Design the sloping front cover of a delivery robot, out of which its neck rises. Datum: the neck's lower pivot; x to the rear, z up.

- Hinge: its foot, 123 x 156, lies 24 below the pivot on a plane that rises 27 degrees to the rear. M6 bolts pass at -36 and 48 along that plane, ±68 across. Cables and rain go down through its middle, and the neck's heel turns there, at a radius of 45 about the pivot, and dips through the cover.
- Neck: 120 wide, 76 thick. It leans forward at 49.5 degrees over level, and moves 4 degrees further forward and 66 back.
- Side panels meet the cover at y = ±219, the roof at x = 201 and the front panel at z = -218. The side panels' outline has corners at (-184, -100) and (101, 123), rounded to 100 and 200.
- Front lights, 25 wide, run up both edges to z = -172.

Outdoors all year; 100 a year.

Brow, slope and a scoop for the neck come out of one forming, so no seam lies where rain collects. I take vacuum-formed ASA, 3.5 mm thick, for sun and for a cheap tool.

The slope follows the side panels' corners, which gives 38 degrees. The scoop's floor lies on the hinge's plane. It is 178 mm long and 244 wide, so the hinge's foot rests on flat sheet inside the corner radii. Its sides flare by about 45 degrees and its corners have a 14 mm radius: the sheet draws into them evenly and leaves the tool. The scoop's rim, where its walls meet the slope, is rounded to 7 mm outside and 3.5 mm inside, since the sheet would thin and crack over a sharp one. At the front this round ends 4 mm short of the brow's bend, so the two don't run into each other.

The scoop's rear wall leans back, to x = 128 at its top edge. With the neck folded fully back, about 26 mm remains between them near the top, the tightest place, and a finger needs 25 mm. A steeper wall from the same foot, with its top edge at x = 102, would still clear the neck, but it would leave only about 5 mm there, and the neck would crush a finger.

An opening of 78 x 122 mm is routed through the floor for the neck's heel, cables and rain, with four 6.6 mm holes for the bolts. The lower corners are cut out round the lights with 0.6 mm of play.

CAD program (CadQuery, mm):

```python
"""Nose. Places count from the ground under the robot's middle; the neck's lower pivot lies at NECK_PIVOT, (x, z).
RECESS_FLOOR, BLOCK_FOOT, BLOCK_SCREWS and HEEL_HOLE count from that pivot, along the hinge's plane and square to it."""

import math
import cadquery as cq

BODY_Z, SKIN = 314, 3.5
NOSE_X = -610
TAIL_X = 695
SEAM_Y = 219
RIM_Y = 240
SEAM = 1.5
BROW_Z, NOSE_SLOPE, CREST_X, ROOF_RISE, TAIL_TOP_X, TAIL_SLOPE = 709, 38, -325, 2.7, 532, 39
CREST_Z = BROW_Z + (CREST_X - NOSE_X) * math.tan(math.radians(NOSE_SLOPE))
TAIL_TOP_Z = CREST_Z + (TAIL_TOP_X - CREST_X) * math.tan(math.radians(ROOF_RISE))
TAIL_Z = TAIL_TOP_Z - (TAIL_X - TAIL_TOP_X) * math.tan(math.radians(TAIL_SLOPE))
HEM_Z = BODY_Z - 40  # the formed panels run on to here before they are trimmed
PROFILE = [(NOSE_X, HEM_Z, 0), (TAIL_X, HEM_Z, 0), (TAIL_X, TAIL_Z, 80), (TAIL_TOP_X, TAIL_TOP_Z, 60), (CREST_X, CREST_Z, 200), (NOSE_X, BROW_Z, 100)]
NOSE_SEAM_Z = 591
ROOF_SEAM_X = -225
LIGHT_Z, LIGHT_W, LIGHT_TIP, LIGHT_PLAY = (426, 637), 25, 18, 0.6
NECK_PIVOT = (-426, 809)
NECK_W = 120
RECESS_SLOPE, RECESS_Y, RECESS_FLOOR_Y, RECESS_EDGE = 27, 176, 122, 14
RECESS_RIM = 7  # outside radius where the scoop's walls meet the slope
BLOCK_FOOT = -24
RECESS_LIP, RECESS_FLOOR, RECESS_CREST = (-567, 743), (-100, 78), (-298, 929)  # the lip lies behind the brow's bend; the crest leaves a finger 25 behind the folded neck
CHEEK_Y = NECK_W / 2 + 1
BLOCK_SCREWS = [(a, y) for a in (-36, 48) for y in (-68, 68)]


def sin(degrees):
    return math.sin(math.radians(degrees))


def cos(degrees):
    return math.cos(math.radians(degrees))


def tan(degrees):
    return math.tan(math.radians(degrees))


def oblong(x0, x1, y0, y1, radius=0):
    return [(x0, y0, radius), (x1, y0, radius), (x1, y1, radius), (x0, y1, radius)]


def mirrored(half):
    """Corners on the +x side, from the bottom up, and their images on the -x side."""
    return [*half, *[(-c[0], *c[1:]) for c in reversed(half)]]


def outline(corners, plane="XY"):
    """A closed wire through corners (x, y) or (x, y, fillet radius)."""
    points = [cq.Vector(c[0], c[1]) for c in corners]
    wire = cq.Workplane(plane)
    for k, (point, corner) in enumerate(zip(points, corners)):
        radius = corner[2] if len(corner) > 2 else 0
        back, on = (points[k - 1] - point).normalized(), (points[(k + 1) % len(points)] - point).normalized()
        half = math.degrees(back.getAngle(on)) / 2
        start = point + back * (radius / tan(half))
        wire = wire.lineTo(start.x, start.y) if k else wire.moveTo(start.x, start.y)
        if radius:
            middle = point + (back + on).normalized() * (radius / sin(half) - radius)
            end = point + on * (radius / tan(half))
            wire = wire.threePointArc((middle.x, middle.y), (end.x, end.y))
    return wire.close()


def inset(corners, by):
    """Anticlockwise corners with each side moved inward."""
    points, moved = [cq.Vector(c[0], c[1]) for c in corners], []
    for k, (point, corner) in enumerate(zip(points, corners)):
        a, b = (point - points[k - 1]).normalized(), (points[(k + 1) % len(points)] - point).normalized()
        turn = a.cross(b).z
        point = point + (b - a) * (by / turn)
        radius = corner[2] if len(corner) > 2 else 0
        moved.append((point.x, point.y, radius and max(radius - math.copysign(1, turn) * by, 0.5)))
    return moved


CLEARANCE = {3: 3.4, 4: 4.5, 5: 5.5, 6: 6.6, 8: 9}
BLOCK_PLANE = cq.Plane((NECK_PIVOT[0], 0, NECK_PIVOT[1]), xDir=(cos(RECESS_SLOPE), 0, sin(RECESS_SLOPE)), normal=(-sin(RECESS_SLOPE), 0, cos(RECESS_SLOPE)))
NOSE_PLANE = cq.Plane((NOSE_X, 0, BROW_Z), xDir=(cos(NOSE_SLOPE), 0, sin(NOSE_SLOPE)), normal=(-sin(NOSE_SLOPE), 0, cos(NOSE_SLOPE)))


def on_block(along, up):
    """(x, z) of a point given along the recess floor from the neck's pivot, and above it."""
    point = BLOCK_PLANE.toWorldCoords((along, 0, up))
    return point.x, point.z


def on_nose(corners):
    """Corners (x, z) as seen from the nose panel, whose slope is its x-y plane."""
    points = [NOSE_PLANE.toLocalCoords(cq.Vector(c[0], 0, c[1])) for c in corners]
    return [(p.x, p.z, *c[2:]) for p, c in zip(points, corners)]


def recess_form(wall):
    """The scoop in the nose, in the nose's own frame."""
    lip, rear = on_block(RECESS_FLOOR[0], BLOCK_FOOT), on_block(RECESS_FLOOR[1], BLOCK_FOOT)
    beyond = lambda a, b, k: (a[0] + (b[0] - a[0]) * k, a[1] + (b[1] - a[1]) * k)
    section = on_nose([beyond(lip, RECESS_LIP, 1.8), lip, rear, beyond(rear, RECESS_CREST, 1.6)])
    (x0, z0), (x1, z1) = section[1:3]
    floor = cq.Plane((x0, 0, z0), xDir=(0, 1, 0), normal=(x1 - x0, 0, z1 - z0))
    flare = (RECESS_Y - RECESS_FLOOR_Y) / 55
    vee = mirrored([(RECESS_FLOOR_Y - 30 * flare, -30), (RECESS_FLOOR_Y + 170 * flare, 170)])
    return (
        outline(inset(section, -wall), "XZ")
        .extrude(300, both=True)
        .intersect(outline(inset(vee, -wall), floor).extrude(500, both=True))
        # all edges but those of the lid, which lies above the slope
        .edges()
        .filter(lambda e: e.Center().z < 10)
        .fillet(RECESS_EDGE + wall)
    )


def nose_form(wall):
    return (
        outline(on_nose(inset(PROFILE, wall)), "XZ")
        .extrude(RIM_Y + 60, both=True)
        .cut(recess_form(wall))
        # the rim's edges are the only ones that lie so high and end between the seams
        .edges()
        .filter(lambda e: all(abs(v.Y) < SEAM_Y and v.Z > -30 for v in e.Vertices()))
        .fillet(RECESS_RIM - wall)
    )


def under_roof(x, depth):
    """(x, z) of a point that lies so deep under the roof."""
    return x, CREST_Z + (x - CREST_X) * tan(ROOF_RISE) - depth / cos(ROOF_RISE)


HEEL_HOLE = oblong(-42, 36, -CHEEK_Y + 0.2, CHEEK_Y - 0.2, 5)


def light_outline(way, more):
    """The opening for a front light, as (y, z): it points outward at both ends."""
    edge, inner = SEAM_Y - SEAM / 2, SEAM_Y - SEAM / 2 - LIGHT_W
    corners = [(inner, LIGHT_Z[0] + LIGHT_TIP, 6), (edge - 5, LIGHT_Z[0], 3), (edge + 20, LIGHT_Z[0]), (edge + 20, LIGHT_Z[1]), (edge - 5, LIGHT_Z[1], 3), (inner, LIGHT_Z[1] - LIGHT_TIP, 6)]
    return [(way * y, *rest) for y, *rest in inset(corners, -more)]


NOSE_END = on_nose([under_roof(ROOF_SEAM_X, SKIN)])[0][0]
SEAT_SLOPE = RECESS_SLOPE - NOSE_SLOPE
SEAT_X, SEAT_Z = on_nose([on_block(0, BLOCK_FOOT)])[0]
NOSE_SEAT = cq.Plane((SEAT_X, 0, SEAT_Z), xDir=(cos(SEAT_SLOPE), 0, sin(SEAT_SLOPE)), normal=(-sin(SEAT_SLOPE), 0, cos(SEAT_SLOPE)))
FRONT_X, FRONT_Z = on_nose([(NOSE_X - 1, 0)])[0]
NOSE_FRONT = cq.Plane((FRONT_X, 0, FRONT_Z), xDir=(0, 1, 0), normal=(cos(NOSE_SLOPE), 0, -sin(NOSE_SLOPE)))


def make_nose():
    """Brow, slope and recess in one forming; the slope is its x-y plane, and x runs up it. The origin is the brow's unrounded corner, at (-184, -100) from the neck's pivot."""
    half = SEAM_Y - SEAM / 2
    panel = cq.Workplane("XY").box(NOSE_END + 100, 2 * half, 140, centered=(False, True, False)).translate((-100, 0, -130))
    nose = nose_form(0).cut(nose_form(SKIN)).intersect(panel)
    nose = nose.cut(outline(oblong(-300, 300, BODY_Z, NOSE_SEAM_Z + SEAM / 2), NOSE_FRONT).extrude(20))
    for way in (-1, 1):
        nose = nose.cut(outline(light_outline(way, LIGHT_PLAY), NOSE_FRONT).extrude(20))
    # the heel's hole runs square to the slope, not to its seat
    heel = cq.Face.makeFromWires(outline(HEEL_HOLE, NOSE_SEAT).val()).translate(cq.Vector(0, 0, 1))
    nose = nose.cut(cq.Workplane(obj=cq.Solid.extrudeLinear(heel, cq.Vector(0, 0, -(SKIN + 2)))))
    screws = cq.Workplane(NOSE_SEAT).pushPoints(BLOCK_SCREWS).circle(CLEARANCE[6] / 2).extrude(-(SKIN + 1))
    return nose.cut(screws)


result = make_nose()
```
